- Lets an M8 pivot bolt clamp a plastic bogie to its bearings without squeezing the plastic.
- Datum: the bogie's inboard face, on the pivot axis. The bogie is 32 mm thick there and can be bored to suit.
- Inboard, 1 mm away, lies a ball bearing of 8 mm bore. Only its inner ring, about 12 mm across, may be touched.
- Outboard, a washer of 16 mm diameter sits under the bolt's head.
- Room in the bogie: stop slots begin 12.7 mm from the axis at the inboard face, and tube pockets 13 mm from it.
- Load: 12 kN of bolt clamp, and 5 N m of tilting from the wheels.
- Slush and road salt.
- 20 a year.

The whole clamp has to pass through this piece, so it is steel, and its smallest face decides. The nose that meets the bearing is 12 mm outside with an 8.2 mm bore: 60 mm² under 12 kN, or 200 MPa, which C45 bears. That face stays shut up to 26 N m, against 5 from the wheels. The nose stands 1 mm out, so nothing else touches the bearing.

The body is 13.9 mm across, for gluing into a 14 mm bore, and leaves plastic between itself and the tube pockets. It is 32.2 mm long, so it stands 0.2 mm proud of the bogie and the washer presses on steel. A flange, 20 x 2 mm, keeps the bogie from sliding inboard and ends short of the stop slots.

Everything is round, so it is turned from bar in two set-ups, then zinc-plated against the slush.

The part in FreeCAD (millimetres):

```python
"""Bogie bush."""

import FreeCAD as App
import Part
from FreeCAD import Vector

LEAD_IN = 0.5
NOSE = 1
CLEAR = {8: 8.2}  # M8 is for pivots, and fits closely
SPACER = {"pivot": (8.2, 12, 35)}  # bore, outside, length
BUSH_D = 13.9
BUSH_FLANGE = 20
BUSH_FLANGE_T = 2
BUSH_PROUD = 0.2
BARREL_W = 32
BUSHES = {"bogie": BARREL_W + BUSH_PROUD}  # lengths


def bush(which):
    """Glued into a printed piece, so that its pivot bolt clamps steel on steel. The flange's back is z = 0"""
    length = BUSHES[which]
    sleeve = Part.makeCylinder(BUSH_D / 2, length)
    top = [e for e in sleeve.Edges if abs(e.CenterOfMass.z - length) < 1e-4]
    sleeve = sleeve.makeChamfer(LEAD_IN, top)
    flange = Part.makeCylinder(BUSH_FLANGE / 2, BUSH_FLANGE_T)
    nose = Part.makeCylinder(SPACER["pivot"][1] / 2, NOSE, Vector(0, 0, -NOSE))
    sleeve = sleeve.multiFuse([flange, nose]).removeSplitter()
    bore = Part.makeCylinder(CLEAR[8] / 2, length + NOSE + 2, Vector(0, 0, -NOSE - 1))
    return sleeve.cut(bore)


def make_bogie_bush():
    return bush("bogie")


result = make_bogie_bush()
Part.show(result)
```
